A robot finger is opened by a small compression spring in a telescoping cartridge. Design its outer half. Measure from the axis of its pin, along the cartridge.

The pin is 1.98 mm across and sits in an ear rounded to 2.2 mm about the pin, with a slot 1.8 mm wide. Two bars pass on either side, 5.5 mm apart.

The other half is a plunger, 4.2 mm across. Its mouth is 17.8 mm from the pin with the finger open and 7.3 mm with the finger closed. The spring stands on a guide whose head is 4.1 mm across and 0.4 mm thick, and presses 2.4 to 4.2 N. In the closed finger, your piece may reach 22 mm from the pin.

It slides at every grip, greased, in dry indoor air. Four to a hand, 4,000 a year.

With 4.2 N at most, room decides the shape and not strength. Between bars 5.5 mm apart the sleeve can be 5 mm across, with 0.25 mm free on each side. A 4.3 mm bore gives the plunger 0.05 mm a side and leaves a wall of 0.35 mm.

The bore runs from the end at 20.8 mm down to 4.8 mm. The open finger's plunger is then still 3 mm inside, and the closed finger's stops 2.1 mm short of the guide's head.

The pin's end is a 4.2 mm ball with two flats, which leave an eye 1.5 mm thick with 0.15 mm of play on each side in the slot. The full diameter starts 4 mm from the pin, clear of the ear. A floor of 0.8 mm separates eye and bore.

It is a turned piece with two milled flats and a cross hole. Stainless 303 cuts cleanly at so thin a wall and does not rust.

The model, in build123d:

```python
"""Spring sleeve."""

import math
from collections import namedtuple
from build123d import *

Bore = namedtuple("Bore", "d at along depth kind mouth", defaults=("drill", 0))  # kind: drill, flat (bottomed), ream or tap; mouth: countersink or lead-in
UP = (0, 0, 1)
DOWN = (0, 0, -1)
RIGHT = (1, 0, 0)
LOW = (Align.CENTER, Align.CENTER, Align.MIN)
PITCH = {1.6: 0.35, 2: 0.4, 2.5: 0.45, 3: 0.5, 4: 0.7, 2.845: 0.635, 10: 0.75}  # ISO coarse threads, No. 4-40 UNC, M10 fine
PIN = 2
RUN = 0.03
LEAD_IN = 0.3  # at the mouth of a fit
EYE_T = 1.5
SLEEVE_D, SLEEVE_BORE, SLEEVE_EYE_D, SLEEVE_EYE, SLEEVE_END, SLEEVE_FLOOR = 5, 4.3, 4.2, 4, 20.8, 4.8


def outline(*circles):
    """The face inside a belt that runs anticlockwise round circles (u, v, r): r > 0 bulges, r < 0 is a hollow, none a corner."""
    ring = [(Vector(c[0], c[1]), c[2] if len(c) > 2 else 0) for c in circles]
    runs = []
    for (a, ra), (b, rb) in zip(ring, ring[1:] + ring[:1]):
        turn = math.atan2(b.Y - a.Y, b.X - a.X) - math.acos((ra - rb) / (b - a).length)
        out = Vector(math.cos(turn), math.sin(turn))
        runs.append((a + out * ra, b + out * rb))
    edges = []
    for (a, b), (c, _) in zip(runs, runs[1:] + runs[:1]):
        edges += [Edge.make_line(a, b), *([Edge.make_tangent_arc(b, (b - a).normalized(), c)] if (c - b).length > 1e-6 else [])]
    return Face(Wire(edges))


def along_x(face, x0, x1, mode=Mode.ADD):
    """Extrudes a sketch in (y, z)."""
    return extrude(Plane.YZ.offset(x0) * face, x1 - x0, dir=RIGHT, mode=mode)


def oblong(u0, u1, v0, v1, r=0):
    return outline((u0 + r, v0 + r, r), (u1 - r, v0 + r, r), (u1 - r, v1 - r, r), (u0 + r, v1 - r, r))


def turned(profile):
    """Revolves an anticlockwise profile of (diameter, z) about z. A third number is the radius of an arc that ends there, hollow if negative."""
    points = [Vector(d / 2, z) for d, z, *_ in profile]
    edges = []
    for a, b, (_, _, *radius) in zip(points[-1:] + points, points, profile):
        rise = radius and radius[0] * (1 - math.sqrt(1 - ((b - a).length / (2 * radius[0])) ** 2))
        edges.append(Edge.make_three_point_arc(a, (a + b) / 2 + (b - a).normalized().cross(Vector(UP)) * rise, b) if radius else Edge.make_line(a, b))
    return revolve(Plane.XZ * Face(Wire(edges)), Axis.Z)


def core_depth(hole):
    """A tap's hole is drilled two pitches deeper than its thread."""
    return hole.depth + 2 * PITCH[hole.d]


def cut_holes(holes):
    for hole in holes:
        with Locations(Plane(hole.at, z_dir=hole.along)):
            Cylinder(hole.d / 2, hole.depth, align=LOW, mode=Mode.SUBTRACT)
            if hole.kind == "tap":
                Cylinder((hole.d - PITCH[hole.d]) / 2, core_depth(hole), align=LOW, mode=Mode.SUBTRACT)
            if hole.mouth:
                add(Solid.make_cone(hole.mouth / 2 + 0.3, hole.d / 2, (hole.mouth - hole.d) / 2 + 0.3, Plane.XY.offset(-0.3)), mode=Mode.SUBTRACT)


def pivot(at, width, d=PIN + RUN, side=1, lead=LEAD_IN):
    """A reamed hole across a link; its pin comes in from that side in x."""
    return Bore(d, (side * width / 2, *at), (-side, 0, 0), width, "ream", d + 2 * lead)


def flatten_eye(reach):
    """Two flats make a ball end into an eye."""
    for side in (1, -1):
        along_x(oblong(-4, 4, -4, reach), *sorted((side * EYE_T / 2, side * 4)), Mode.SUBTRACT)


SLEEVE_PROFILE = [(0, -SLEEVE_EYE_D / 2), (SLEEVE_EYE_D, 0, SLEEVE_EYE_D / 2), (SLEEVE_EYE_D, SLEEVE_EYE), (SLEEVE_D, SLEEVE_EYE), (SLEEVE_D, SLEEVE_END), (0, SLEEVE_END)]
SLEEVE_HOLES = [Bore(SLEEVE_BORE, (0, 0, SLEEVE_END), DOWN, SLEEVE_END - SLEEVE_FLOOR, "flat", SLEEVE_BORE + 0.3), pivot((0, 0), EYE_T, lead=LEAD_IN / 2)]

with BuildPart() as sleeve:
    turned(SLEEVE_PROFILE)
    flatten_eye(SLEEVE_EYE)
    cut_holes(SLEEVE_HOLES)

result = sleeve.part
```
